A walking robot's whole leg hangs on this plate; 200 a year, one pattern for both sides. Millimetres down from the hip axis and out from the leg's middle:

- Hip drive flange, 15.5 out, facing in: six M5, three 4 mm dowels on 36 circle, bore 26.
- Needle bearing 21 x 12 on the axis, from 5.5 out.
- Ball bearings 42 x 7, 135 down, and 28 x 7, 360 down, from 20 out.
- Cross block, 20 out: M5 10 fore and aft, 4 mm dowel between, 92.5 and 177.5 down. M5 spacer, 262 down.
- M3, fore and aft/down: covers 18/67, 29/112, 15/281; encoder 7/340.
- Knee stop pins, 6 mm: 10.75/321.5. Drum's holding pin, 3.4 hole: 0/160.5.
- Hip stop pin, 6 mm, radius 56, 68.6° behind straight down; stops at 32.5° back, 102.5° forward.
- Knee chain, to be cleared: runs over the hip axis at 32.2 to 39.3 radius and down both sides, up to 7.15 out.

Loads: 80 N m sideways, 80 fore and aft, 30 twisting, 590 N lengthwise; from the knee chain, up to 1,250 N down on the needle bearing.

The flange bears at 15.5 mm but the lower bearings start at 20, so the plate steps outward between 56 and 76 mm down: a 10 mm neck above, an 8 mm spar below.

Down to the cross block, the weakest section is 60 x 8 mm, just under the step. Sideways load gives 80,000 / 640 = 125 MPa, fore-and-aft load 17, the offset landing load 590 x 24 / 640 = 22, the chain's pull, 12.5 mm inward of the spar's middle, 1,250 x 12.5 / 640 = 24, and plain compression 1,840 / 480 = 4, about 192 MPa. Twisting adds a shear of 30,000 / (0.3 x 60 x 8²) = 26, which makes about 197 MPa in all. Milled 7075-T6 plate carries that well, with 4 mm coves at the steps.

The needle bearing is longer than the neck is thick, so its seat runs into a 25 mm boss that enters the flange's bore. The upper seats and the block's dowel holes are bored in one set-up, which keeps bearings in line with those of the opposite plate.

The neck's rear edge is the backward stop; an 11.3 mm wide horn, whose tip is 59 mm above the hip axis, is the forward one. It is only 7.5 mm thick, so that it passes outside the chain.

The model, in FreeCAD:

```python
"""Outer thigh plate. Carries the whole leg from the hip pitch flange, and the outer bearings of the knee sprocket and the ankle drum."""

import math
import FreeCAD as App
import Part
from FreeCAD import Vector

THIGH = 360
AXES = dict(hip_pitch=(-30, 100), knee=(0, 120))
OVERRUN = 2.5  # degrees past each end of a range, where metal meets metal
ENDS = {key: (low - OVERRUN, high + OVERRUN) for key, (low, high) in AXES.items()}
CLEARANCE = {5: 5.5}
SUNK_HEAD = 2.24
SEAT_PRESS = 0.01
DOWEL_PLAY = 0.02
LEAD_IN = 0.3
BEARINGS = {"6902": (15, 28, 7), "6806": (30, 42, 7)}
SEATS = {name: round(outside - SEAT_PRESS, 2) for name, (_, outside, _) in BEARINGS.items()}  # N7
NEEDLE = (12, 21, 12)
NEEDLE_SEAT = round(NEEDLE[1] - 3 * SEAT_PRESS, 2)  # R6, as a drawn cup needs in aluminium
BIG_PIN = (6, 16)
PIN = (4, 12)
REAMED, PRESSED = ({d: round(d + k * DOWEL_PLAY, 2) for d in (3, 4, 6)} for k in (1, -1))
LARGE = dict(
    web=5,
    screws=(5, 18, 6, 0), dowels=(4, 18, 3, 90),  # size, circle radius, count, first angle
)
STOP_R = dict(hip_pitch=56, knee=40)
NECK_X, NECK_PAD, NECK_W, SPAR_X, JOG, JOG_COVE, HORN_T = 10.5, 5, 60, (20, 28), (56, 76), 4, 7.5
ANKLE_DRIVE_AT = 135
MOUNT_POST = (35, 50)
MOUNT_SCREW_Y = 10
THIGH_SPACER_AT = 262
SHIN_EDGE = [(27, -7), (19, -62)]
DRUM_PIN = (3.4, 25.5)
JOURNAL_BOSS = (25, 3.3)
ENCODER_SCREWS = [(-7, 20), (7, 20)]
COLLAR_SCREW, SHELL_SCREWS = (18, 67), [(29, 112), (15, 281)]  # from the middle, down
UP, DOWN = Vector(0, 0, 1), Vector(0, 0, -1)


def polar(r, angle):
    return r * math.cos(math.radians(angle)), r * math.sin(math.radians(angle))


def angle_of(side, radius):
    """The angle at which a point on that radius lies so far to the side."""
    return math.degrees(math.asin(side / radius))


def circle_of(pattern, z=0):
    """The places of a bolt circle."""
    _, r, count, first = pattern
    return [Vector(*polar(r, first + 360 * k / count), z) for k in range(count)]


def both(points):
    """Half an outline and its mirror image about x = 0."""
    return [*points, *((-x, y) for x, y in reversed(points) if x)]


def window(points, radius, z0, z1):
    """A prism on a polygon with rounded corners."""
    corners = [Vector(x, y, z0) for x, y in points]
    prism = Part.Face(Part.makePolygon(corners + corners[:1])).extrude(Vector(0, 0, z1 - z0))
    return prism.makeFillet(radius, [e for e in prism.Edges if e.BoundBox.ZLength > (z1 - z0) / 2])


def plain(d, depth, at, way=DOWN):
    """Hole cutters start on a face and point into it, as their screws do."""
    return Part.makeCylinder(d / 2, depth, at, way)


def seat(d, depth, at, way=UP):
    return plain(d, depth, at, way).fuse(Part.makeCone(d / 2 + LEAD_IN, d / 2, LEAD_IN, at, way))


def pin_hole(d, depth, at, way=UP):
    """A blind reamed hole for a dowel that slips in by depth."""
    core = (d - 0.15) / 2
    tip = Part.makeCone(core, 0, core * math.tan(math.radians(20)), at + way * (depth + 1), way)
    return plain(REAMED[d], depth, at, way).multiFuse([plain(2 * core, depth + 1, at, way), tip])


def horned(r, half_width, reach, z, root=7.5, tip=2):
    """The upper half of a round head with a horn that points to +y, for a stop pin to meet."""
    x = half_width + root
    angle = math.degrees(math.acos(x / (r + root)))
    y = polar(r + root, angle)[1]
    dx, dy = polar(root, 180 + angle / 2)
    tx, ty = polar(tip, 45)
    points = [
        (r, 0), polar(r, angle / 2), polar(r, angle),
        (x + dx, y + dy), (half_width, y),
        (half_width, reach - tip), (half_width - tip + tx, reach - tip + ty), (half_width - tip, reach),
    ]
    sides = []
    for k in (1, -1):
        p = [Vector(k * px, py, z) for px, py in points]
        sides.append([
            Part.Arc(p[0], p[1], p[2]).toShape(),
            Part.Arc(p[2], p[3], p[4]).toShape(),
            Part.LineSegment(p[4], p[5]).toShape(),
            Part.Arc(p[5], p[6], p[7]).toShape(),
        ])
    right, left = sides
    base = Part.LineSegment(Vector(-r, 0, z), Vector(r, 0, z)).toShape()
    end = Part.LineSegment(Vector(half_width - tip, reach, z), Vector(tip - half_width, reach, z)).toShape()
    return Part.Face(Part.Wire([base, *right, end, *reversed(left)]))


def sunk(d, depth, at, way=DOWN):
    head, r = SUNK_HEAD * d / 2, CLEARANCE[d] / 2
    return plain(2 * r, depth, at, way).fuse(Part.makeCone(head, r, head - r, at, way))


PIN_R = BIG_PIN[0] / 2
PITCH_PIN_ANGLE = angle_of(NECK_W / 2 + PIN_R, STOP_R["hip_pitch"]) - ENDS["hip_pitch"][0]
HIP_HORN = polar(STOP_R["hip_pitch"], PITCH_PIN_ANGLE + ENDS["hip_pitch"][1])[1] - PIN_R
MOUNT_PINS, MOUNT_PIN_OUT = [(0, k * sum(MOUNT_POST) / 2) for k in (-1, 1)], 4.5  # dowels, which set the two plates' bearings in line; how far they stand out
MOUNT_SCREWS = [(y, z) for y in (-MOUNT_SCREW_Y, MOUNT_SCREW_Y) for _, z in MOUNT_PINS]
SHIN_NORMAL = Vector(SHIN_EDGE[0][1] - SHIN_EDGE[1][1], SHIN_EDGE[1][0] - SHIN_EDGE[0][0], 0).normalize()
KNEE_PIN_ANGLE = 180 - ENDS["knee"][1] - angle_of(SHIN_NORMAL.y, 1) - angle_of(SHIN_NORMAL.dot(Vector(*SHIN_EDGE[0], 0)) + PIN_R, STOP_R["knee"])
KNEE_PIN = polar(STOP_R["knee"], 90 - KNEE_PIN_ANGLE)


def bearing_seat(name, inner_face):
    """A ball bearing's seat from a plate's inner face, with a lip that meets only its outer ring."""
    _, outside, width = BEARINGS[name]
    return [seat(SEATS[name], width, inner_face), plain(outside - 3, width + 4, inner_face, UP)]


def thigh_plate(head_r, pad):
    """Close in between the hip drums, set out below them; z counts outward from NECK_X. The neck is thicker inward by pad and both its steps are coved."""
    (spar, face), (high, low), half = (x - NECK_X for x in SPAR_X), JOG, NECK_W / 2
    edge = [(head_r, 0), (half, -low), (35, -104), (35, -150), (21, -290), (21, -THIGH)]
    right = [Vector(x, y, -pad) for x, y in edge]
    left = [Vector(-x, y, -pad) for x, y in edge]
    top = Part.Arc(right[0], Vector(0, head_r, -pad), left[0]).toShape()
    bottom = Part.Arc(left[-1], Vector(0, -THIGH - 21, -pad), right[-1]).toShape()
    wire = Part.Wire([top, *Part.makePolygon(left).Edges, bottom, *Part.makePolygon(right[::-1]).Edges])
    plate = Part.Face(wire).extrude(Vector(0, 0, face + pad))

    web = LARGE["web"]
    points = [(50, -pad), (-low, -pad), (-low, spar), (-400, spar), (-400, face), (-high, face), (-high, web), (50, web), (50, -pad)]
    side = Part.Face(Part.makePolygon([Vector(-50, y, z) for y, z in points])).extrude(Vector(100, 0, 0))
    steps = [Vector(0, -high, web), Vector(0, -low, spar)]
    side = side.makeFillet(JOG_COVE, [e for e in side.Edges if any(e.CenterOfMass.distanceToPoint(s) < 0.1 for s in steps)])
    plate = plate.common(side)

    cuts = [
        window(both([(23, -189), (16, -THIGH_SPACER_AT + 11)]), 6, 0, face),
        window(both([(9, -274), (12, 48 - THIGH)]), 5.5, 0, face),
    ]
    cuts += bearing_seat("6902", Vector(0, -THIGH, spar))
    cuts += [sunk(5, face - spar, Vector(x, y, face)) for x, y in [(0, -THIGH_SPACER_AT), *((y, z - ANKLE_DRIVE_AT) for y, z in MOUNT_SCREWS)]]
    cuts += [plain(3, face + pad, Vector(k * y, -d, face)) for y, d in [COLLAR_SCREW, *SHELL_SCREWS] for k in (-1, 1)]
    cuts += [plain(PRESSED[BIG_PIN[0]], face - spar, Vector(k * KNEE_PIN[0], KNEE_PIN[1] - THIGH, face)) for k in (-1, 1)]  # each side uses the rear one
    return plate.cut(cuts)


web = LARGE["web"]
inside, thick = -NECK_PAD, web + NECK_PAD
spar, face = (x - NECK_X for x in SPAR_X)
middle = Vector(0, 0, inside)

horn = horned(NECK_W / 2, HIP_HORN, STOP_R["hip_pitch"] + PIN_R, web - HORN_T).extrude(Vector(0, 0, HORN_T))
boss = plain(*JOURNAL_BOSS, Vector(0, 0, web), UP)
p = thigh_plate(NECK_W / 2, NECK_PAD).fuse(horn).removeSplitter()
p = p.fuse(boss).removeSplitter()

# The screw and dowel holes that meet the module's output flange
cuts = [sunk(5, thick, at, UP) for at in circle_of(LARGE["screws"], inside)]
cuts += [plain(REAMED[LARGE["dowels"][0]], thick, at, UP) for at in circle_of(LARGE["dowels"], inside)]
cuts += [seat(NEEDLE_SEAT, NEEDLE[2], middle), plain(NEEDLE[1] - 3, thick + JOURNAL_BOSS[1], middle, UP)]
cuts += bearing_seat("6806", Vector(0, -ANKLE_DRIVE_AT, spar))
cuts += [pin_hole(PIN[0], MOUNT_PIN_OUT + 0.5, Vector(y, z - ANKLE_DRIVE_AT, spar)) for y, z in MOUNT_PINS]
cuts.append(plain(DRUM_PIN[0], 10, Vector(0, -ANKLE_DRIVE_AT - DRUM_PIN[1], face)))  # a pin through it holds the drum ring while the rope is tensioned
cuts += [plain(3, 10, Vector(x, y - THIGH, face)) for x, y in ENCODER_SCREWS]

result = p.cut(cuts).removeSplitter()
Part.show(result)
```
